A heavy drone stands on two skids of 40 × 1.5 mm aluminium tube. This fitting joins a second length of the same tube square to a skid, with the two axes meeting; that tube can be cut to any length. The same fitting must serve tubes that rise upright, lean 15° across the skid or lie level toward the other skid. The ground is 24 mm below the skid's axis, and the next fitting sits 50 mm further along the skid. A hard landing pushes up to 2.8 kN down the second tube. It works outdoors on rough ground, and 300 are needed a year.

The angles all lie in a plane across the skid, so one tee turned round the tube covers them. I mill it from 6061.

The skid passes through a 40.2 mm bore. The second tube stands in a 40 mm deep socket and rests on its floor, so landing load goes through metal and not through clamp friction: 2.8 kN on the tube's 181 mm² end is 15 MPa.

A 2 mm slit runs from the skid bore up through the socket. Two M6 screws cross it in the 15 mm of metal between the bores, so the same pair closes both. Each screw has clearance in one half and thread in the other, and needs no nut.

The body is 47 mm long, which leaves 3 mm to its neighbour. Its underside has a 23.5 mm radius and clears flat ground by 0.5 mm; on stones it will touch.

The model, in FreeCAD:

```python
"""Skid tee. The skid runs along x. Two screws across the slit draw ring and socket shut."""

import FreeCAD as App
import Part
from FreeCAD import Vector

CLEAR = {3: 3.4, 4: 4.5, 5: 5.5, 6: 6.6, 8: 9, 16: 16.5}
LEAD_IN = 0.5
LEG_SEAT = 40.2
TEE_W, TEE_NECK, TEE_H, TEE_SOCKET_D, TEE_SCREW, TEE_SLIT = 47, 35, 75, 46, (13, 27.5), 2
X = Vector(1, 0, 0)
Y = Vector(0, 1, 0)
Z = Vector(0, 0, 1)
BOTH = (1, -1)


def hole(mouth, way, d, depth, lead_in=0):
    """Cutters for a hole whose mouth faces along way."""
    tools = [Part.makeCylinder(d / 2, depth, mouth - way * depth, way)]
    if lead_in:
        tools.append(Part.makeCone(d / 2, d / 2 + lead_in, lead_in, mouth - way * lead_in, way))
    return tools


def through_hole(mouth, way, d, depth, lead_in):
    far_lead_in = Part.makeCone(d / 2 + lead_in, d / 2, lead_in, mouth - way * depth, way)
    return hole(mouth, way, d, depth, lead_in) + [far_lead_in]


def cross_screw_holes(points, width, d):
    """Along y at each (x, z): clearance on the +y half, thread on the other."""
    tools = []
    for x, z in points:
        tools += hole(Vector(x, width / 2, z), Y, CLEAR[d], width / 2)
        tools += hole(Vector(x, -width / 2, z), Y * -1, d, width / 2)
    return tools


r = TEE_W / 2
left, right = Vector(-r, -r, 0), Vector(-r, r, 0)
top_left, top_right = Vector(-r, -r, TEE_NECK), Vector(-r, r, TEE_NECK)
profile = Part.Wire([
    Part.Arc(left, Vector(-r, 0, -r), right).toShape(),
    Part.LineSegment(right, top_right).toShape(),
    Part.LineSegment(top_right, top_left).toShape(),
    Part.LineSegment(top_left, left).toShape(),
])
tee = Part.Face(profile).extrude(X * TEE_W)
tee = tee.fuse(Part.makeCylinder(TEE_SOCKET_D / 2, TEE_H)).removeSplitter()

for tool in through_hole(X * r, X, LEG_SEAT, TEE_W, LEAD_IN):
    tee = tee.cut(tool)
for tool in hole(Z * TEE_H, Z, LEG_SEAT, TEE_H - TEE_NECK, LEAD_IN):
    tee = tee.cut(tool)
tee = tee.cut(Part.makeBox(TEE_W, TEE_SLIT, TEE_H, Vector(-TEE_W / 2, -TEE_SLIT / 2, 0)))
for tool in cross_screw_holes([(s * TEE_SCREW[0], TEE_SCREW[1]) for s in BOTH], TEE_W, 6):
    tee = tee.cut(tool)

result = tee.removeSplitter()
Part.show(result)
```
